Every bypass valve in our gearbox oil filters has to be set to open between 3.5 and 4.5 bar, and springs vary. I need the part that carries the lower end of the spring and makes that setting possible, on a test stand, from below.

It goes into the valve cage. From the cage's lower face upward there is an M50 × 1.5 internal thread for 18 mm, then a relief to 22 mm, where the bore narrows to 43 mm. The spring is 40 mm outside and 30 mm inside, and its lower end nominally stands at 11.5 mm. Its rate is 29 N/mm. It presses with 500 N when the valve is shut and 730 N when it is open, and it acts on a 40 mm seat.

As the valve opens, its poppet pushes about 14 cm³ of ISO VG 320 oil down towards your part, and that oil must get out. Temperature is -20 to +90 °C. The setting must not drift in service. Plan for 1,500 a year.

A threaded disc gives a fine, stepless setting. One turn moves the spring 1.5 mm, which is 1.5 × 29 = 44 N, or about 0.35 bar on the 40 mm seat. Threadlocker then holds it.

The disc is 12 mm high, turned from free-cutting steel 11SMnPb30 and blackened. At the nominal setting it sits 3.5 mm inside the cage's lower face. It can therefore be backed off by 3.5 × 29 = 100 N, some 0.8 bar, before it reaches that face.

The spring stands on an 8 mm floor, in a pocket 42 mm wide and 4 mm deep that keeps it central.

A hexagon socket is broached right through the floor, 17.2 mm across flats for a standard 17 mm key. Its corners lie on a 19.9 mm circle, well inside the spring's 30 mm bore, so the coil keeps its full seat. The same opening, about 256 mm², lets out the oil from behind the poppet, and no separate vent is needed.

The part in build123d (millimetres):

```python
"""Spring retainer. Sets the opening pressure; its key socket also vents the room behind the poppet."""

from build123d import *

EDGE = 0.5
THREAD_D = 50
THREAD_EDGE = 1
POCKET_D = 42
RETAINER_H, RETAINER_FLOOR, KEY_AF, KEY_PLAY = 12, 8, 17, 0.2  # for an ISO 2936 hex key


def turned(outside, inside):
    """A turned body from its outer and inner contour, each as (diameter, z) from the bottom up."""
    with BuildPart() as body:
        with BuildSketch(Plane.XZ):
            Polygon(*[(d / 2, z) for d, z in outside + inside[::-1]], align=None)
        revolve(axis=Axis.Z)
    return body.part


def band(d, z0, z1, edge=EDGE):
    """A diameter with both edges chamfered; a bore takes a negative edge."""
    return [(d - 2 * edge, z0), (d, z0 + abs(edge)), (d, z1 - abs(edge)), (d - 2 * edge, z1)]


RETAINER_OUT = band(THREAD_D, 0, RETAINER_H, THREAD_EDGE)
RETAINER_IN = [(0, 0), (0, RETAINER_FLOOR), (POCKET_D, RETAINER_FLOOR), (POCKET_D, RETAINER_H)]

with BuildPart() as retainer:
    add(turned(RETAINER_OUT, RETAINER_IN))
    with BuildSketch():
        RegularPolygon((KEY_AF + KEY_PLAY) / 2, 6, major_radius=False)
    extrude(amount=RETAINER_FLOOR, mode=Mode.SUBTRACT)

result = retainer.part
```
